- Post between a hinge at its foot and a tilting camera at its head, on a duct crawler. The camera's lead runs inside.
- Datum: the foot hinge's axis; heights along the post, in mm.
- End pieces: 25 mm square shoulders at 33 and 217, each with a plug 20.6 square and 20 long that enters the post.
- Each plug has one M3 thread in its back face, at 43 and 207. Nothing may stand proud there.
- The lead is 4 mm thick. It enters from behind at 75 and leaves on the left side at 143, 4 behind the middle, through grommets for a 6 mm hole in a 2 mm panel.
- The foot hinge slips at 5 N·m, which limits the bending.
- Spray, damp and knocks.
- Ten a year.

A straight post with a lead inside is a piece of stock tube. Aluminium 6063-T6 is the usual alloy for drawn and extruded square tube, and anodising protects it in the damp.

The size is 25 x 25 x 2, sawn to 184 mm, so it fills the space between the two shoulders and lies flush with them. Its 21 mm inside takes the 20.6 plugs with enough room for raw tube. The 2 mm wall is also what the grommets are made for.

Bending hardly matters: 5 N·m on a section modulus of about 1300 mm³ gives 4 MPa.

All other work is drilling. Two 3.4 mm holes in the back wall, 10 from each end, are countersunk for M3 screws, whose heads sink flush and draw the plugs against that wall. Two 6 mm holes pass the lead, one in the back and one in the left side.

CAD program (FreeCAD, mm):

```python
"""Mast tube."""

import FreeCAD as App
import Part
from FreeCAD import Vector

NX = Vector(-1, 0, 0)
NY = Vector(0, -1, 0)
CLEAR = {2: 2.4, 2.5: 2.9, 3: 3.4, 4: 4.5, 5: 5.5}  # ISO 273, medium
SINK = {3: 6.72, 4: 8.96, 5: 11.2}  # ISO 10642 heads
MAST_W = 25
MAST_WALL = 2
MAST_TUBE = (33, 217)
MAST_PLUG = 20
MAST_LEAD_IN, MAST_LEAD_OUT, LEAD_HOLE_D = 75, (4, 143), 6

MAST_X = MAST_W / 2
MAST_SCREW_Z = (MAST_TUBE[0] + MAST_PLUG / 2, MAST_TUBE[1] - MAST_PLUG / 2)


def square_bar(width):
    """A square bar around the z axis, as long as the tube."""
    corner = Vector(-width / 2, -width / 2, MAST_TUBE[0])
    return Part.makeBox(width, width, MAST_TUBE[1] - MAST_TUBE[0], corner)


def drill(point, along, d):
    """A drill through one wall, ending in the hollow of the tube."""
    return Part.makeCylinder(d / 2, 2 * MAST_WALL, point, along)


tube = square_bar(MAST_W).cut(square_bar(MAST_W - 2 * MAST_WALL))

# plug screws
for z in MAST_SCREW_Z:
    point = Vector(0, MAST_X, z)
    sink = Part.makeCone(SINK[3] / 2, CLEAR[3] / 2, (SINK[3] - CLEAR[3]) / 2, point, NY)
    tube = tube.cut(drill(point, NY, CLEAR[3])).cut(sink)

# camera lead in
tube = tube.cut(drill(Vector(0, MAST_X, MAST_LEAD_IN), NY, LEAD_HOLE_D))

# camera lead out
tube = tube.cut(drill(Vector(MAST_X, *MAST_LEAD_OUT), NX, LEAD_HOLE_D))

result = tube
Part.show(result)
```
